The grip of an indexing crank, which also houses the spring-loaded pin that drops into the hole plate.
- Datum: the crank's outer face, positive outward.
- Crank: a 13 mm hole through its 10 mm thickness, with an M4 set screw from the side at mid-thickness.
- Hole plate: face at -32 mm. Sector arms on it rise to -24 mm and must pass beneath.
- Pin: piston 8.96 mm in diameter, reaching down to -23 mm; stem 4.98 mm, leaving at the outer end. It lifts 11 mm, and a shoulder on it then stands at +30 mm and must be stopped.
- Spring: 8.6 mm outside, from -6 mm to +30 mm; 13 N with the pin lifted.
- A 22 mm knob on the stem rests on this part's end at +36 mm.
- Hand force up to 30 N sideways, oily; 400 a year.

One turned piece does three jobs: it fixes to the crank, guides the pin and gives the fingers a grip.

The grip is 19 mm in diameter and 36 mm long. Below it a 12.98 mm nose passes through the crank's hole, where the set screw holds it. The nose runs on to -23 mm, well past the crank, so the pin is guided close to the plate. That leaves 1 mm over the sector arms. Its wall is 2 mm round the 9 mm bore. The set screw presses on that wall where the lifted pin slides with 0.04 mm of play, so it is tightened to only 0.5 N m, with thread lock: about 600 N, which holds the nose without pinching the pin.

The bore stops at +30 mm. The 6 mm end wall left there has a 5.2 mm hole for the stem. It backs the spring, stops the pin's shoulder after 11 mm of lift, and carries the knob when the pin is down.

The loads are small, so free-cutting steel serves. The bore is drilled from the nose end, its floor is cut flat with a flat-ended tool, and it is then reamed for the piston. The outside is blackened.

The part in build123d (millimetres):

```python
"""Handle barrel."""

from build123d import *

SLIP = 0.02
BARREL_D = 19
BARREL_L = 36
BARREL_NOSE_D = 13
BARREL_NOSE_L = 23
PIN_BORE = 9
PIN_STEM = 5
PIN_FLOOR = 30


class Turned(BasePartObject):
    """A half section of (diameter, z) corners, revolved about z; a third number chamfers its corner."""

    def __init__(self, *corners, mode=Mode.ADD):
        at, points = [Vector(c[0] / 2, c[1]) for c in corners], []
        for i, corner in enumerate(corners):
            ends = (at[i - 1], at[(i + 1) % len(at)])
            points += [at[i] + (end - at[i]).normalized() * corner[2] for end in ends] if any(corner[2:]) else [at[i]]
        with BuildPart() as solid:
            with BuildSketch(Plane.XZ):
                Polygon(*points, align=None)
            revolve(axis=Axis.Z)
        super().__init__(solid.part, mode=mode)


with BuildPart() as barrel:
    Turned((PIN_BORE, -BARREL_NOSE_L), (BARREL_NOSE_D - SLIP, -BARREL_NOSE_L, 0.5), (BARREL_NOSE_D - SLIP, 0), (BARREL_D, 0, 1.5),
           (BARREL_D, BARREL_L, 0.5), (PIN_STEM + 0.2, BARREL_L), (PIN_STEM + 0.2, PIN_FLOOR), (PIN_BORE, PIN_FLOOR))

result = barrel.part
```
